Twenty a year are needed of a part that holds a screw drive's thrust bearing down in its aluminium housing. The bearing's outer ring is 34 mm across and lies 7 mm below the housing's face, in a bore whose mouth is threaded M36 x 1.5 for 8.5 mm; on the shaft, a locknut 18 mm in diameter turns inside the same space, and a 28 mm hub turns 8 mm above the bearing. The shaft can pull with up to 11 kN, and the part must come out again for service.

The housing's thread suggests a ring that screws in and presses on the bearing's outer ring alone. It is 7 mm high, so it ends flush with the housing and leaves 1 mm under the turning hub. The 26 mm bore clears the 18 mm locknut by 4 mm all round, and leaves a face from 26 to 34 mm on the bearing: 377 mm², or 29 MPa at 11 kN.

I turn it from stainless 303 tube, which cuts cleanly and does not rust in the aluminium thread. The thread's ends are chamfered 0.7 mm, so that it starts easily. A hexagon would not fit in the space, so two 2 mm holes, 3 mm deep on a 30.4 mm circle, take a pin spanner. Nothing in the ring's shape keeps it from unscrewing under a load that comes and goes, and after 1 mm it would rub on the turning hub. So it is fitted with a drop of low-strength thread locker on its thread, which the spanner can still break. Stainless steel sets such a locker slowly and poorly, so the thread is first wiped with the locker's activator. After each service both threads are cleaned and the locker is renewed.

CAD program (build123d, mm):

```python
"""Bearing ring nut."""

import math
from build123d import *

RING_NUT_H = 7
BLOCK_THREAD = 36
DOWN = (Align.CENTER, Align.CENTER, Align.MAX)
Z = Vector(0, 0, 1)


def polar(r, angle, u=0, v=0):
    return u + r * math.cos(math.radians(angle)), v + r * math.sin(math.radians(angle))


def circle_of(d, count, start=0):
    return [polar(d / 2, start + 360 * k / count) for k in range(count)]


def level(points, z):
    return [(x, y, z) for x, y in points]


def drill(points, out, d, depth, lead=0):
    """Holes at points on a face that looks toward out."""
    with Locations(*[Plane(p, z_dir=out).location for p in points]):
        Cylinder(d / 2, depth, align=DOWN, mode=Mode.SUBTRACT)
        if lead:
            Cone(d / 2, d / 2 + lead, lead, align=DOWN, mode=Mode.SUBTRACT)


def turned(*profile):
    """A body of revolution about z, from (diameter, z) corners."""
    revolve(Face(Wire.make_polygon([(d / 2, 0, z) for d, z in profile])), Axis.Z)


thread = BLOCK_THREAD
bore = 26
high = RING_NUT_H

with BuildPart() as nut:  # fitted with activator and low-strength thread locker on its thread
    turned((bore, 0), (thread - 1.4, 0), (thread, 0.7), (thread, high - 0.7), (thread - 1.4, high), (bore, high))
    drill(level(circle_of((thread + bore) / 2 - 0.6, 2), high), Z, 2, 3)  # for a pin spanner

result = nut.part
```
